A drone's camera twists into a socket under the nose. This part closes the socket from above. Datum: top face of the socket plate, on the coupling's axis; angles from +x, anticlockwise from above; mm.

- Plate: M2 threads at x ±16.5.
- Camera plug: three lugs, 2 thick, lie on the plate out to radius 11.6. The long lug enters at 118 to 162 degrees and turns clockwise to 68 to 112, where it must stop and click. Hand torque is 0.3 N m.
- A foam ring, 18 × 11 × 2, presses the lugs down with 25 N when squeezed to 1.3.
- A contact block, 8 in diameter, sits on the axis from z 2 to 5.5.
- A crossbar passes 15 in front of the axis (−y), 8 above the plate.
- Outdoors; 20,000 a year.

The cap needs a thin roof, a firm stop and a small thread that lasts, so it is die-cast in A380 and tapped.

The roof's underside stands at 3.3 mm: 2 mm for the lug and 1.3 mm for the squeezed foam. The roof is 2.2 mm thick with an 8.1 mm hole for the contact block. The wall's outer radius of 14.2 mm clears the crossbar. Two ears at the sides take the M2 screws, where there is room.

A block inside the wall ends at 67.8 degrees, just short of the long lug's final edge, and stops it. At about 11 mm radius, 0.3 N m presses on it with 27 N. A boss at 116.5 degrees is tapped M3 for a ball plunger, whose nose drops behind the lug's other end. The boss rises 1.5 mm above the roof, to give the thread 3.7 mm of length.

Without draft, the stop, the ears, the hole in the roof and the two screw holes would drag in the die, so each has 2 degrees, at most 0.1 mm a side. It comes off the stop and the ears and widens the holes downwards from 8.1 and 2.5 mm, so that lug, plug, contact block and screws keep their room. The long lug turns 0.05 mm further before it meets the stop's slanted face.

The part in FreeCAD (millimetres):

```python
"""Socket cap."""

import math
import FreeCAD as App
import Part
from FreeCAD import Vector

UP = Vector(0, 0, 1)
DOWN = Vector(0, 0, -1)
RIGHT = Vector(1, 0, 0)
SIDES = (1, -1)
CORED_DRAFT = 2  # for the casting's stop, ears and holes
LUGS = [(90, 44), (210, 30), (330, 30)]
PLUG_R = 10
LUG_R = 11.6
CAP_SCREW_X = 16.5


def polar(r, angle):
    return r * math.cos(math.radians(angle)), r * math.sin(math.radians(angle))


def slope(length, angle):
    return length * math.tan(math.radians(angle))


LATCH_AT = polar(10.9, LUGS[0][0] + LUGS[0][1] / 2 + 4.5)


def pad(at, w, h, length, r, draft):
    """An oblong boss that narrows upwards."""
    less = slope(length, draft)
    body = Part.makeWedge(-w / 2, 0, -h / 2, -h / 2 + less, -w / 2 + less,
                          w / 2, length, h / 2, h / 2 - less, w / 2 - less)
    body.rotate(Vector(0, 0, 0), RIGHT, 90)
    corners = [e for e in body.Edges if e.BoundBox.ZLength > length / 2]
    return body.makeFillet(r, corners).translated(at)


def peg(at, way, d, length, draft):
    """A round boss or cored hole that narrows along its way; with a negative draft it widens."""
    return Part.makeCone(d / 2, d / 2 - slope(length, draft), length, at, way)


def turned(profile, angle=360, start=0):
    """A profile of (radius, z) revolved about z."""
    points = [Vector(r, 0, z) for r, z in profile]
    face = Part.Face(Part.makePolygon(points + points[:1]))
    return face.revolve(Vector(0, 0, 0), UP, angle).rotated(Vector(0, 0, 0), UP, start)


def drilled(at, along, d, depth, tap, tap_depth):
    """What drill and tap take out."""
    r, wide = d / 2, tap / 2
    tool = turned([(0, -0.5), (wide, -0.5), (wide, tap_depth), (r, tap_depth), (r, depth), (0, depth + 0.6 * r)])
    return tool.transformed(App.Placement(at, App.Rotation(UP, along)).toMatrix())


LUG_T = 2
CAP_ROOF = 5.5
CUSHION_GAP = 1.3


def turning_stop(room):
    """The stop under the roof, all its sides drafted."""
    length = room - 0.4
    less = slope(length, CORED_DRAFT)
    inner, outer = PLUG_R + 0.25, LUG_R + 1.5
    end = LUGS[0][0] - LUGS[0][1] / 2 - 0.2
    start = end - 14
    stop = turned([(inner, room), (outer, room), (outer - less, room - length), (inner + less, room - length)], 24, start - 5)
    for angle, y, tilt in ((start, -5, CORED_DRAFT), (end, 0, -CORED_DRAFT)):
        side = Part.makeBox(20, 5, 10, Vector(0, y, -8))
        side.rotate(Vector(0, 0, 0), RIGHT, tilt)
        side.rotate(Vector(0, 0, 0), UP, angle)
        side.translate(Vector(0, 0, room))
        stop = stop.cut(side)
    return stop


def cast_socket_cap():
    """Roof of the coupling, with the stop that the long lug turns against."""
    room = LUG_T + CUSHION_GAP
    cap = turned([
        (4.05 + slope(CAP_ROOF - room, CORED_DRAFT), room),
        (LUG_R + 0.9, room),
        (LUG_R + 1, 0),
        (14.2, 0),
        (14, CAP_ROOF - 1),
        (13, CAP_ROOF),
        (4.05, CAP_ROOF),
    ])
    bosses = [pad(Vector(s * (CAP_SCREW_X - 0.3), 0, 0), 6.4, 6, 2.4, 1.5, CORED_DRAFT) for s in SIDES]
    bosses.append(peg(Vector(*LATCH_AT, CAP_ROOF - 1.5), UP, 5.6, 3, 3))
    bosses.append(turning_stop(room))
    cap = cap.multiFuse(bosses).removeSplitter()
    for s in SIDES:
        cap = cap.cut(peg(Vector(s * CAP_SCREW_X, 0, 2.4), DOWN, 2.5, 3, -CORED_DRAFT))
    return cap


cap = cast_socket_cap()
cap = cap.cut(drilled(Vector(*LATCH_AT, CAP_ROOF + 1.5), DOWN, 2.5, 6, 3, 5))

result = cap.removeSplitter()
Part.show(result)
```
